- Output flange of a palletizing robot's last axis. Tools bolt to it.
- Datum: the reducer's output face. The tool face lies 15 mm out from it.
- Tool side: ISO 9409-1-125-6-M10, with a rim of 160 mm, a centring recess of 80 mm that is 8 mm deep, six M10 threads on 125 mm and one 10 mm locating hole.
- Reducer side: a recess of 84 H7, 8 mm deep, with eight M8 threads on 62 mm in its floor. Inside them an O-ring of 38 x 3 mm, in a groove of that floor, seals the grease against the flange. The reducer's fixed case surrounds the output and must not be touched. Its screw heads, on 128 mm, come nearest: to 4 mm behind the datum.
- The housing round the rim has a bore of 164 mm.
- Load: 100 kg hanging; torque 260 N m, 650 at peak.
- Dust outside, grease inside.
- One per robot, 100 robots a year.

The two interfaces leave little depth. The tool's recess reaches to 7 mm from the datum, just where the M8 heads must go. So the flange has an 84 mm spigot that fills the reducer's recess, which leaves 15 mm of metal at the centre.

The heads sink into 14 mm counterbores and finish level with the recess floor, with 7 mm under them. Torque passes by friction: 650/0.031 = 21 kN is needed, and eight class 12.9 screws at about 29 kN each hold some 28 kN at a friction of 0.12.

The rim starts 0.5 mm off the datum, so that the spigot's end seats on the recess floor and the rim touches nothing. It runs 2 mm inside the housing. Its 14.5 mm take the M10 threads right through. A tool's screws must end within them, for 4.5 mm further in they would strike the screw heads of the fixed case.

C45 gives those threads strength for repeated tool changes. Spigot, rim and recess are concentric, hence turning; the surface is blackened.

CAD program (OpenSCAD, mm):

```openscad
// Tool flange.

$fn = 192;
eps = 0.5;

PILOT_PLAY = 0.015;

CARRIER_RECESS = 8;
RV_RECESS = 84;
CARRIER_PCD = 62;
CARRIER_SCREWS = 8;
CARRIER_GRIP = 7;
CARRIER_CLEARANCE = 9;  // M8
CARRIER_HEAD_D = 14;

FLANGE_T = 15;
DOWEL_D = 10;
DOWEL_DEPTH = 10;
// ISO 9409-1-125-6-M10
TOOL_FLANGE_D = 160;
TOOL_PCD = 125;
TOOL_RECESS = 80;
TOOL_RECESS_DEPTH = 8;
UNION_BOLTS = 6;
UNION_BOLT_M = 10;

r = TOOL_FLANGE_D / 2;
recess = TOOL_RECESS / 2;
pilot = (RV_RECESS - PILOT_PLAY) / 2;
floor_z = FLANGE_T - TOOL_RECESS_DEPTH;
head_z = CARRIER_GRIP - CARRIER_RECESS;

module circle_of(pcd, count, start = 0) {
    for (k = [0 : count - 1])
        rotate([0, 0, start + 360 * k / count])
            translate([pcd / 2, 0, 0])
                children();
}

module bore(d, z0, z1) {
    translate([0, 0, z0])
        cylinder(d = d, h = z1 - z0);
}

module blank() {
    rotate_extrude()
        polygon([
            [0, -CARRIER_RECESS],
            [pilot - 0.5, -CARRIER_RECESS],
            [pilot, 0.5 - CARRIER_RECESS],
            [pilot, 0.5],
            [r, 0.5],
            [r, FLANGE_T - 1],
            [r - 1, FLANGE_T],
            [recess + 0.5, FLANGE_T],
            [recess, FLANGE_T - 0.5],
            [recess, floor_z],
            [0, floor_z]
        ]);
}

difference() {
    blank();

    // Carrier screws, with their heads sunk
    circle_of(CARRIER_PCD, CARRIER_SCREWS) {
        bore(CARRIER_CLEARANCE, -CARRIER_RECESS - eps, head_z + eps);
        bore(CARRIER_HEAD_D, head_z, FLANGE_T);
    }

    // Tool threads
    circle_of(TOOL_PCD, UNION_BOLTS)
        bore(UNION_BOLT_M, 0, FLANGE_T + eps);

    // Dowel
    translate([0, -TOOL_PCD / 2, 0])
        bore(DOWEL_D, FLANGE_T - DOWEL_DEPTH, FLANGE_T + eps);
}
```
